The flange closes the electronics cup of a drone's spray nozzle from below and carries the hanging stem. Z is up from the underside of its plate; x and y are from the stem's axis.

- Stem: an M18 × 1 spigot 10 mm long, its shoulder at z = -8. It is screwed in on epoxy, which locks and seals the thread. Leads come up through it.
- Cup: seats at z = 3, with a 41.5 mm bore at its mouth, 2 mm deep, a 39.5 mm bore above that, and a 39 × 1.5 O-ring. Two M2.5 screws come down at radius 26.5, angles 114° and 294°, reaching z = -2.
- Bracket: two M3 screws from below at (10, 23.6) and (-10, -23.6), heads seated at z = 0.
- Circuit board: 35 mm across, underside at z = 6, with 2.2 × 6.5 tapping screws at (±11, 9).
- A 6 mm vent membrane must open to the outside, downward.

Worst loads are 4 N m of bending and a 100 N pull. It is rained on; 5,000 a year.

So many bosses on one plate call for a moulding. PA6-GF30 is stiff enough, and the shape pulls straight, parted at the face where the cup sits. Afterwards the neck is tapped M18 × 1.

The neck is 25 mm across, leaving over 3 mm of wall outside the thread. Even the full 4 N m at its end gives only about 3.8 MPa. The plate is 3 mm thick.

A lip 39.2 mm across and 3.2 high centres the cup and carries the O-ring, squeezed by about a quarter. The ears for the cup's screws are deepened by 3.5 mm to hold brass inserts. Round the bracket's screws, short skirts surround the heads.

The board stands on two blind bosses and two plain rests. The bosses keep a 2 mm floor under their pilot holes, so no screw opens a leak. The vent is a 2 mm hole 15 mm off centre, outside the neck, with its membrane welded on the dry side.

The model, in CadQuery:

```python
"""Eared flange."""

from math import atan2, cos, degrees, hypot, radians, sin, tan
import cadquery as cq

NECK_Z = 260.5
FLANGE_Z = 268.5
DRAFT = 1
BORE_DRAFT = 0.5
WALL = 2
M25 = 2.5
M3_CLEAR = 3.4
BRACKET_SCREW_LENGTH = 12
TAPPING_LENGTH = 6.5
POST_INSERT_L = 6
TAPPING_BOSS_D = 5
STEM_THREAD = 18
STEM_PITCH = 1
NECK_D, NECK_BLEND, BRIM_D, BASE_T, BRIM_T = 25, 1.2, 46, 3, 3
EAR_R, EAR_AT, EAR_D, EAR_DROP = 26.5, 294, 8.4, 3.5
POST_X = 10
POST_Y = 23.6
POST_BOSS_D, POST_BOSS_DROP, POST_HEAD_ROOM = 8.6, 4.5, 6
LIP_D, LIP_T, LIP_H = 39.2, 1.4, 3.2
MEMBRANE_AT = (15, 0)
MEMBRANE_HOLE = 2
BOARD_T = 1.2
BOARD_LIFT = 3
BOARD_PILOT = 1.85
BOARD_HOLES = [(11, -9), (-11, -9)]  # off the middle, so that it fits one way only
BOARD_RESTS, REST_D = [(12.2, 12.2), (-12.2, 12.2)], 3
BOARD_TURN = 180  # the board sits half a turn round, which brings its screws to y = 9
NECK_H = FLANGE_Z - NECK_Z
CUP_Z = FLANGE_Z + BASE_T
BRACKET_Z = CUP_Z + BRIM_T
BRACKET_SCREW_Z = BRACKET_Z + POST_INSERT_L - BRACKET_SCREW_LENGTH


def polar(radius, angle):
    return radius * cos(radians(angle)), radius * sin(radians(angle))


def lean(height, angle=DRAFT):
    """What a wall of this height loses to its draft."""
    return height * tan(radians(angle))


def turned(places):
    turn = cq.Location((0, 0, 0), (0, 0, 1), BOARD_TURN)
    return [(turn * cq.Location((x, y, 0))).toTuple()[0][:2] for x, y in places]


EARS = [polar(EAR_R, EAR_AT + 180 * k) for k in range(2)]
POSTS = [(-POST_X, -POST_Y), (POST_X, POST_Y)]
BOARD_BOSSES, BOARD_STUDS = turned(BOARD_HOLES), turned(BOARD_RESTS)


def cones(places, z, bottom_r, top_r, height):
    """Upright cones that stand on height z."""
    cone = cq.Solid.makeCone(bottom_r, top_r, height)
    return cq.Workplane(origin=(0, 0, z)).pushPoints(places).eachpoint(lambda loc: cone.moved(loc), True)


def brim():
    """The round outline with its four ears that flange and cup share."""
    ears = cq.Workplane().slot2D(2 * EAR_R + EAR_D, EAR_D, EAR_AT).extrude(BASE_T)
    posts = (
        cq.Workplane()
        .slot2D(2 * hypot(POST_X, POST_Y) + POST_BOSS_D, POST_BOSS_D, degrees(atan2(POST_Y, POST_X)))
        .extrude(BASE_T)
    )
    return (
        cq.Workplane()
        .circle(BRIM_D / 2)
        .extrude(BASE_T)
        .union(ears)
        .union(posts)
        .edges("|Z")
        .filter(lambda e: abs(hypot(e.Center().x, e.Center().y) - BRIM_D / 2) < 0.01 and abs(e.Center().y) > 1)
        .fillet(1.5)
    )


seat = BRACKET_SCREW_Z - FLANGE_Z
board = BASE_T + BOARD_LIFT
pilot = TAPPING_LENGTH - BOARD_T + 0.7

neck = (
    cq.Workplane("XZ")
    .polyline([(0, -NECK_H), (NECK_D / 2 - lean(NECK_H), -NECK_H), (NECK_D / 2, 0), (0, 0)])
    .close()
    .revolve(360, (0, 0, 0), (0, 1, 0))
)

# the lip that centres the cup and carries its O-ring
lip = (
    cq.Workplane("XZ")
    .polyline([
        (LIP_D / 2 - LIP_T, BASE_T),
        (LIP_D / 2, BASE_T),
        (LIP_D / 2 - lean(LIP_H, BORE_DRAFT), BASE_T + LIP_H),
        (LIP_D / 2 - LIP_T + lean(LIP_H), BASE_T + LIP_H),
    ])
    .close()
    .revolve(360, (0, 0, 0), (0, 1, 0))
    .faces(">Z")
    .edges(cq.selectors.RadiusNthSelector(-1))
    .chamfer(0.4)
)

flange = (
    brim()
    .union(neck)
    .faces("<Z")
    .edges()
    .fillet(0.6)
    .edges(cq.selectors.BoxSelector(
        (-NECK_D / 2 - 0.5, -NECK_D / 2 - 0.5, -0.1), (NECK_D / 2 + 0.5, NECK_D / 2 + 0.5, 0.1), boundingbox=True))
    .fillet(NECK_BLEND)
    .union(lip)
)

top = cq.Workplane(origin=(0, 0, board))
flange = (
    flange
    .union(cones(EARS, -EAR_DROP, EAR_D / 2 - 0.3, EAR_D / 2 - 0.1, EAR_DROP))
    .union(cones(POSTS, -POST_BOSS_DROP, POST_BOSS_D / 2 - 0.2, POST_BOSS_D / 2 - 0.1, POST_BOSS_DROP))
    .copyWorkplane(top)
    .pushPoints(EARS)
    .hole(M25 + 1)
    .pushPoints(POSTS)
    .hole(M3_CLEAR)
    .cut(cones(
        POSTS, seat - POST_BOSS_DROP, POST_HEAD_ROOM / 2 + lean(POST_BOSS_DROP), POST_HEAD_ROOM / 2, POST_BOSS_DROP))
)

# blind bosses for the controller
flange = (
    flange
    .union(cones(BOARD_BOSSES, 0, TAPPING_BOSS_D / 2, TAPPING_BOSS_D / 2 - lean(board), board))
    .union(cones(BOARD_BOSSES, -WALL, TAPPING_BOSS_D / 2 - 0.4, TAPPING_BOSS_D / 2, WALL))
    .copyWorkplane(top)
    .pushPoints(BOARD_BOSSES)
    .hole(BOARD_PILOT, pilot)
    .union(cones(BOARD_STUDS, BASE_T, REST_D / 2 + lean(BOARD_LIFT), REST_D / 2, BOARD_LIFT))
)

flange = (
    flange
    .copyWorkplane(top)
    .pushPoints([MEMBRANE_AT])
    .hole(MEMBRANE_HOLE)
    .cut(cones([(0, 0)], BASE_T - STEM_PITCH, STEM_THREAD / 2, STEM_THREAD / 2 + STEM_PITCH, STEM_PITCH))
    .copyWorkplane(top)
    .pushPoints([(0, 0)])
    .hole(STEM_THREAD)
)

result = flange
```
